Design the stopper for a tiny spirit lamp, 1,000 a year. It plugs into a glass bottle whose neck is 11.4 ± 0.2 mm inside and 13.4 mm outside, and it holds a 4 mm round wick that stands 4 mm out. The bottle is 10 mm tall, and the complete lamp has to slide out under a tube with 16.5 mm of room. The owner lifts the full lamp, about 0.1 N, by this stopper, then twists it out to refill. A standard 9 × 1.5 mm silicone O-ring is to seal the neck. The bottle must breathe as fuel burns, from above a two-thirds filling, whose surface lies about 5 mm below the neck's rim. The flame burns just above.

Height comes first: 16.5 - 10 - 4 leaves 2.5 mm above the neck, so the head is 2 mm high. It is turned from free-cutting brass, which stands the flame's heat, and nickel plated.

The head matches the neck at 13.4 mm. Its bevelled edge carries 28 skewed notches, so that fingers can lift and twist so low a rim.

Below, an 11 mm spigot enters even the smallest neck. Its 9 mm groove squeezes the O-ring 20% at nominal size and 13 to 27% over the neck's tolerance. The rubber's grip then carries the lamp.

A 3.7 mm hole pinches the 4 mm wick and holds it by friction, and a countersink opens its top. A 0.8 mm vent runs right through beside it, 3.3 mm off centre, between the wick's hole and the seal groove. The spigot is 2.8 mm long, so the vent opens about 2 mm above the fuel.

The model, in OpenSCAD:

```openscad
// Wick holder.

$fn = 96;

CAP_D = 13.4;
CAP_H = 2;
CAP_TOP_D = 10;
CAP_BEVEL = 0.8;
CAP_SINK_D = 5.4;
CAP_SINK_ANGLE = 30;
CAP_NOTCHES = 28;
NOTCH_D = 0.8;
NOTCH_DEPTH = 0.2;
NOTCH_SKEW = 35;
NOTCH_L = 3.4;
CAP_SPIGOT_D = 11;
CAP_SPIGOT_L = 2.8;
VENT_D = 0.8;
VENT_R = 3.3;  // the vent ends 2 above a two-thirds fill
SEAL_ID = 9;
SEAL_GROOVE_W = 1.85;
SEAL_AT = 1.25;
WICK_HOLE = 3.7;
eps = 0.01;

// A ring or shaft from the corners [diameter, z] of its section.
module turned(points) {
    rotate_extrude()
        polygon([for (p = points) [p[0] / 2, p[1]]]);
}

// One notch, whose centre line runs askew down the wick holder's bevel.
module notch() {
    middle = [(CAP_D + CAP_TOP_D) / 4, 0, CAP_H - CAP_BEVEL / 2 + NOTCH_D / 2 - NOTCH_DEPTH];
    x = NOTCH_L / 2 * cos(NOTCH_SKEW);
    y = NOTCH_L / 2 * sin(NOTCH_SKEW);
    half = [x, -y, -x * 2 * CAP_BEVEL / (CAP_D - CAP_TOP_D)];
    translate(middle)
        rotate([0, acos(half[2] / norm(half)), atan2(half[1], half[0])])
            cylinder(d = NOTCH_D, h = 2 * norm(half), center = true, $fn = 32);
}

sink = (CAP_SINK_D - WICK_HOLE) / 2 * tan(CAP_SINK_ANGLE);
upper = SEAL_GROOVE_W / 2 - SEAL_AT;
lower = -SEAL_GROOVE_W / 2 - SEAL_AT;

difference() {
    turned([
        [WICK_HOLE, -CAP_SPIGOT_L],
        [CAP_SPIGOT_D, -CAP_SPIGOT_L],
        [CAP_SPIGOT_D, lower],
        [SEAL_ID, lower],
        [SEAL_ID, upper],
        [CAP_SPIGOT_D, upper],
        [CAP_SPIGOT_D, 0],
        [CAP_D, 0],
        [CAP_D, CAP_H - CAP_BEVEL],
        [CAP_TOP_D, CAP_H],
        [CAP_SINK_D, CAP_H],
        [WICK_HOLE, CAP_H - sink]
    ]);

    for (i = [0 : CAP_NOTCHES - 1])
        rotate([0, 0, i * 360 / CAP_NOTCHES])
            notch();

    // vent
    translate([0, VENT_R, -CAP_SPIGOT_L - eps])
        cylinder(d = VENT_D, h = CAP_SPIGOT_L + CAP_H + 2 * eps);
}
```
